One pressing line is still open on our hydraulic press brake: from the flow divider, left of the middle, to the top of the right cylinder. It carries 14 l/min at 200 bar, and a relief valve limits it to 210. We need 40 a year.

Take as datum the line's seat in the divider's fitting, with x to the right, y to the back and z up. The line leaves there along x. It ends in a fitting on the cylinder that looks straight up, with its seat at x 2,072, y -88, z -76. Both are cutting-ring fittings for 18 mm tube; the upper 18 mm of the cylinder's fitting encloses the line.

Two posts carry clips for 18 mm tube at x 1,265 and 1,745, on y 0 and z 0. The deck lies 58 mm below the datum, and another line runs 62 mm above it. The line is open to view and to oil mist, and nothing it joins moves.

Two fixed fittings 2 m apart, at 210 bar, call for rigid tube. I use seamless hydraulic tube in S235, 18 x 2 mm, with two bends of 36 mm radius.

The 14 mm bore passes 14 l/min at 233,000 mm³/s / 154 mm² = 1.5 m/s. The outside of a bend may thin to about 2 x 36 / 45 = 1.6 mm. Even there the stress is 21 x 18 / (2 x 1.6) = 118 N/mm², half the yield of S235.

From the divider the tube runs straight through both clips to x 1,984. There it turns 45° forward, and over the cylinder's fitting it turns down. Two square turns would also get there, but would leave only 88 - 2 x 36 = 16 mm between the bends, too little for the bender to grip. The slanting leg leaves 74 mm.

The last leg has 40 mm of straight tube. The fitting takes 18 mm of it, so nut and cutting ring slide on clear of the bend.

The model, in OpenSCAD:

```openscad
// Cap tube right.

$fn = 96;

BETWEEN_FRAMES = 3200;
SIDE_T = 50;
SIDE_X = (BETWEEN_FRAMES + SIDE_T) / 2;  // middle of a side frame, and the cylinder's axis
CYL_Z = 1915;
CYL_H = 470;
PREFILL_H = 120;
LINE_D = 18;
LINE_WALL = 2;
LINE_R = 36;
LINE_Y = 88;
CAP_LINE_Z = 2593;
BANJO_T = 36;
BANJO_SEAT = 25;
FITTING_SEAT = 12;
DIVIDER_AT = [-505, LINE_Y + BANJO_T / 2];
DIVIDER_OUTLET = 33;
eps = 0.01;

// From the flow divider to the prefill valve on top of the cylinder.
function cap_line(side) = [
    [DIVIDER_AT[0] + side * (DIVIDER_OUTLET + BANJO_SEAT), LINE_Y, CAP_LINE_Z],
    [side * (SIDE_X - LINE_Y), LINE_Y, CAP_LINE_Z],
    [side * SIDE_X, 0, CAP_LINE_Z],
    [side * SIDE_X, 0, CYL_Z + CYL_H + PREFILL_H + FITTING_SEAT]
];

points = cap_line(1);
turn = [45, 90];  // bend towards the cylinder, then down to the valve
setback = [for (a = turn) LINE_R * tan(a / 2)];
run = [
    norm(points[1] - points[0]) - setback[0],
    norm(points[2] - points[1]) - setback[0] - setback[1],
    norm(points[3] - points[2]) - setback[1]
];

// Straight rod along x, from x = from to x = to.
module straight(radius, from, to) {
    translate([from, 0, 0])
        rotate([0, 90, 0])
            cylinder(h = to - from, r = radius);
}

// Bend from +x towards -y; the children carry on from its end, along their own x.
module bend(radius, a) {
    translate([0, -LINE_R, 0]) {
        rotate([0, 0, 90 - a])
            rotate_extrude(angle = a)
                translate([LINE_R, 0])
                    circle(r = radius);
        rotate([0, 0, -a])
            translate([0, LINE_R, 0])
                children();
    }
}

// The whole line as a solid rod, longer by over at both open ends.
module rod(radius, over = 0) {
    straight(radius, -over, run[0] + eps);
    translate([run[0], 0, 0])
        bend(radius, turn[0]) {
            straight(radius, -eps, run[1] + eps);
            translate([run[1], 0, 0])
                rotate([90, 0, 0])
                    bend(radius, turn[1])
                        straight(radius, -eps, run[2] + over);
        }
}

difference() {
    rod(LINE_D / 2);
    rod(LINE_D / 2 - LINE_WALL, over = 1);
}
```
